At the end of each arm of a spraying drone, this body takes liquid from a hose inside the arm and feeds a spray tip below it, through an anti-drip valve. The arm is a tube of 37 mm bore that ends 2 mm inside the face of a surrounding clamp, 46 mm across; that face, on the tube's axis, is the datum. One 2.9 mm tapping screw comes through each side, 7 mm inside the datum. The hose fitting has an M10 x 1 thread and must lie within the tube. Outside, the valve's bought cap screws in by M39 x 1, with a diaphragm 37.4 mm across and 1.2 mm thick and a 25 N spring; it should open at about 0.5 bar. The cap is screwed home on the body's rim; its nose then reaches 6.6 mm in, and its plunger is 12 mm across. The tip has an M8 thread and points down, 8 mm beyond the datum. Pressure is 3 bar, with farm chemicals. 6,000 a year.

Acetal withstands the usual sprays, holds threads well and moulds to close sizes. At 6,000 a year a mould with cored passages beats drilling them from solid.

The cap's spring sets the valve. Liquid enters a ring chamber 29 mm across, and the tip leaves from a seat 8 mm across in the middle. The diaphragm's rim carries part of the pressure, so with the 12 mm plunger only π/12 × (29² + 29 × 12 + 12²) = 350 mm² works against the spring. Shut, the seat's 50 mm² is missing from that, and on 300 mm² a 25 N spring would open at 0.83 bar, 0.3 bar too high. Open, all 350 mm² works, so the valve would shut at about 0.71 bar. A wider chamber can't cure this: 25 N at 0.5 bar asks for 500 mm² beside the seat, and so for a chamber over 38 mm across, wider than the diaphragm. The cap's supplier is therefore asked for a 15 N spring in place of the 25 N one. It opens at 0.5 bar and shuts at about 0.43 bar, and this body stays the same. A ledge round the chamber takes the diaphragm's rim, and the cap clamps it as the seal.

A 36.8 mm plug reaches 10 mm into the tube, with ribs inside for the two screws. The hose port lies off centre, so that a straight passage leads from it into the ring chamber beside the seat. Outside, the body is 44 mm across, within the clamp, and a 13 mm stub carries the tip. Seat and ledge are faced and the large thread is chased in one chucking, so that they run true; the small threads are tapped.

The part in build123d (millimetres):

```python
"""Nozzle body. The hose feeds the ring chamber, and the tip leaves from the middle seat. Shut, 300 of the diaphragm's effective 350 mm2 work against the cap's spring, so that has 15 N and opens at 0.5 bar; 25 N would open at 0.83.
x runs outward along the tube's axis, z up; the datum, the clamp's face, lies at x = 42."""

import math
from collections import namedtuple
from build123d import *

TUBE_BORE = 37
CLAMP_TO = 42
NOZZLE_D, NOZZLE_TO, NOZZLE_STUB_X, NOZZLE_STUB_D, NOZZLE_STUB_Z, NOZZLE_SCREW_X, VALVE_THREAD = 44, 63, 50, 13, -29, 35, 39
PITCH = {3: 0.5, 4: 0.7, 5: 0.8, 6: 1, 8: 1.25, 10: 1}
X, Y, Z = Vector(1, 0, 0), Vector(0, 1, 0), Vector(0, 0, 1)
Hole = namedtuple("Hole", "at along d depth tap sink ream", defaults=(0, 0, False))


def rod(at, along, d, length, draft=0):
    """A round pin that narrows by its draft on the way from at."""
    plane = Plane(Vector(at), z_dir=Vector(along))
    return Solid.make_cone(d / 2, d / 2 - length * math.tan(math.radians(draft)), length, plane) if draft else Solid.make_cylinder(d / 2, length, plane)


def outline(corners, plane=Plane.XY):
    """A flat face through corners (u, v) or (u, v, radius)."""
    if sum(a[0] * b[1] - a[1] * b[0] for a, b in zip(corners, [*corners[1:], corners[0]])) < 0:
        corners = corners[::-1]
    spots, edges, ends = [Vector(c[0], c[1]) for c in corners], [], []
    for k, c in enumerate(corners):
        a, b = (spots[k - 1] - spots[k]).normalized(), (spots[(k + 1) % len(spots)] - spots[k]).normalized()
        r, half = c[2] if len(c) > 2 else 0, math.radians(a.get_angle(b)) / 2
        ends.append((spots[k] + a * r / math.tan(half), spots[k] + (a + b).normalized() * (r / math.sin(half) - r), spots[k] + b * r / math.tan(half)) if r else (spots[k],) * 3)
    for k, (start, middle, end) in enumerate(ends):
        if (end - start).length > 1e-6:
            edges.append(Edge.make_three_point_arc(start, middle, end))
        if (ends[(k + 1) % len(ends)][0] - end).length > 1e-6:
            edges.append(Edge.make_line(end, ends[(k + 1) % len(ends)][0]))
    return plane * Face(Wire(edges))


def rounded(x0, x1, y0, y1, r=0):
    return [(x0, y0, r), (x1, y0, r), (x1, y1, r), (x0, y1, r)]


def drafted(face, along, length, draft=1):
    """The face drawn out along a direction, narrowing by its draft; a negative draft widens it."""
    along = Vector(along).normalized()
    face = face if face.normal_at().dot(along) > 0 else -face
    return Solid.extrude_taper(face, along * length, draft) if draft else Solid.extrude(face, along * length)


def turned(profile, axis=Axis.Z):
    """A body of revolution from (radius, place along the axis)."""
    return Solid.revolve(outline(profile, Plane.XZ) if axis == Axis.Z else outline([(p[1], p[0], *p[2:]) for p in profile]), 360, axis)


def core_d(hole):
    return round(hole.d - PITCH[hole.d] + 0.025, 1) if hole.tap else hole.d


def drill(holes):
    """Cuts the holes, each with its drill's point, thread and countersink, from the piece that is being built."""
    cuts = []
    for h in holes:
        r, mouth = core_d(h) / 2, [(h.sink / 2 + 1, 1), (h.d / 2, -(h.sink - h.d) / 2)] if h.sink else [(h.d / 2, 1)]
        thread = [(h.d / 2, -h.tap), (r, -h.tap)] if h.tap else []
        cuts.append(Plane(Vector(h.at), z_dir=-Vector(h.along)).location * turned([(0, 1), *mouth, *thread, (r, -h.depth), (0, -h.depth - 0.6 * r)]))
    for cut in cuts:
        add(cut, mode=Mode.SUBTRACT)


PORT_X, PORT_AT, PORT_D, PORT_DEEP, INLET_Y, PASSAGE_D = 35.5, (4, -3), 10, 9, 6.3, 3.4
CHAMBER_FLOOR, CHAMBER_R, LEDGE_R, VALVE_SEAT, SEAT_R, SEAT_STOCK = 47.5, 14.5, 17, 55.5, 4, 0.4
VALVE_PITCH = 1
VALVE_DEPTH = 5.8


def nozzle_chamber(blank=False):
    """The ring chamber round the seat, and the cap's bore; a groove outside the ledge keeps the walls even."""
    bore, face, deep = (VALVE_THREAD - VALVE_PITCH) / 2, VALVE_SEAT + SEAT_STOCK * blank, CLAMP_TO + 2.5
    room = turned([(0, NOZZLE_TO), (bore, NOZZLE_TO), (bore - 0.2, deep), (LEDGE_R + 0.15, deep), (LEDGE_R, face), (CHAMBER_R, face), (CHAMBER_R - 0.1, CHAMBER_FLOOR),
                   (SEAT_R + 0.1, CHAMBER_FLOOR), (SEAT_R, face), (0, face)], Axis.X)
    duct = drafted(outline(rounded(-3.7, 3.7, -NOZZLE_D / 2, 0), Plane.YZ.offset(deep - 1)), X, NOZZLE_STUB_X + 3.6 - deep + 1, 0.6)
    return (room - duct).solid()


def nozzle_pins():
    """The inlet from the port into the ring chamber, and the bore of the seat."""
    return [rod((CHAMBER_FLOOR + 0.5, INLET_Y, PORT_AT[1]), -X, PASSAGE_D, CHAMBER_FLOOR + 0.5 - PORT_X - PORT_DEEP, 0.6), rod((NOZZLE_TO, 0, 0), -X, 4.3, NOZZLE_TO - NOZZLE_STUB_X + 2, 0.6)]


def nozzle_outlet():
    """From the stub up to the bore of the seat."""
    return Pos(NOZZLE_STUB_X, 0, 0) * turned([(0, NOZZLE_STUB_Z), (3.2, NOZZLE_STUB_Z), (3.1, NOZZLE_STUB_Z + 9), (PASSAGE_D / 2, NOZZLE_STUB_Z + 9.8), (PASSAGE_D / 2 - 0.2, -1), (0, -1)])


def nozzle_holes():
    return [Hole((NOZZLE_STUB_X, 0, NOZZLE_STUB_Z), Z, 8, 9.6, 7.7), Hole((PORT_X, *PORT_AT), X, PORT_D, PORT_DEEP, PORT_DEEP - 1.5),
            *[Hole((NOZZLE_SCREW_X, side * TUBE_BORE / 2, 0), -side * Y, 2.3, deep) for side, deep in ((-1, 9), (1, 5.6))]]


blank = False

r, plug, back = NOZZLE_D / 2, TUBE_BORE / 2 - 0.1, CHAMBER_FLOOR - 2.5
with BuildPart() as body:
    add(turned([(0, back), (CHAMBER_R + 0.2, back), (CHAMBER_R + 0.3, CLAMP_TO), (r - 0.2, CLAMP_TO, 0.8), (r, NOZZLE_STUB_X), (r - 0.2, NOZZLE_TO), (0, NOZZLE_TO)], Axis.X))
    add(rod((NOZZLE_STUB_X, 0, NOZZLE_STUB_Z), Z, NOZZLE_STUB_D, 10))
    add(nozzle_chamber(blank), mode=Mode.SUBTRACT)
    add(turned([(plug - 3, CLAMP_TO + 1), (plug, CLAMP_TO + 1), (plug - 0.15, 30.6), (plug - 0.7, 30), (plug - 2.8, 30)], Axis.X))
    add(drafted(outline(rounded(1 - plug, -10.3, -2.6, 2.6, 1), Plane.YZ.offset(CLAMP_TO + 1)), -X, 12, 0.6))  # rib for the screw
    add(drafted(outline(rounded(-CHAMBER_R - 1, -10.3, -2.6, 2.6, 1), Plane.YZ.offset(CLAMP_TO + 1)), X, back - CLAMP_TO, -0.6))
    add([drafted(outline(rounded(y, plug - 1, -2.2, 2.2, 1), Plane.YZ.offset(CLAMP_TO + 1)), -X, long, 0.6) for y, long in ((11.8, 12), (9.5, CLAMP_TO + 1 - PORT_X))])
    add(drafted(outline(rounded(9.5, CHAMBER_R + 1, -2.2, 2.2, 1), Plane.YZ.offset(CLAMP_TO + 1)), X, back - CLAMP_TO, -0.6))
    add(rod((back + 1, *PORT_AT), -X, 15.2, back + 1 - PORT_X, 0.6))  # port M10 x 1
    add(drafted(outline(rounded(-2.6, 2.6, -plug - 2, -plug - 0.1, 0.6), Plane.YZ.offset(CLAMP_TO)), X, 3.6, 1), mode=Mode.SUBTRACT)  # keeps the wall behind the stub even
    add([*nozzle_pins(), nozzle_outlet(), rod((PORT_X, *PORT_AT), X, 8.6, PORT_DEEP, 0.6)], mode=Mode.SUBTRACT)
    if not blank:
        add(turned([(8, NOZZLE_TO), (VALVE_THREAD / 2, NOZZLE_TO), (VALVE_THREAD / 2, NOZZLE_TO - VALVE_DEPTH), (8, NOZZLE_TO - VALVE_DEPTH)], Axis.X), mode=Mode.SUBTRACT)
        drill(nozzle_holes())

result = body.part
```
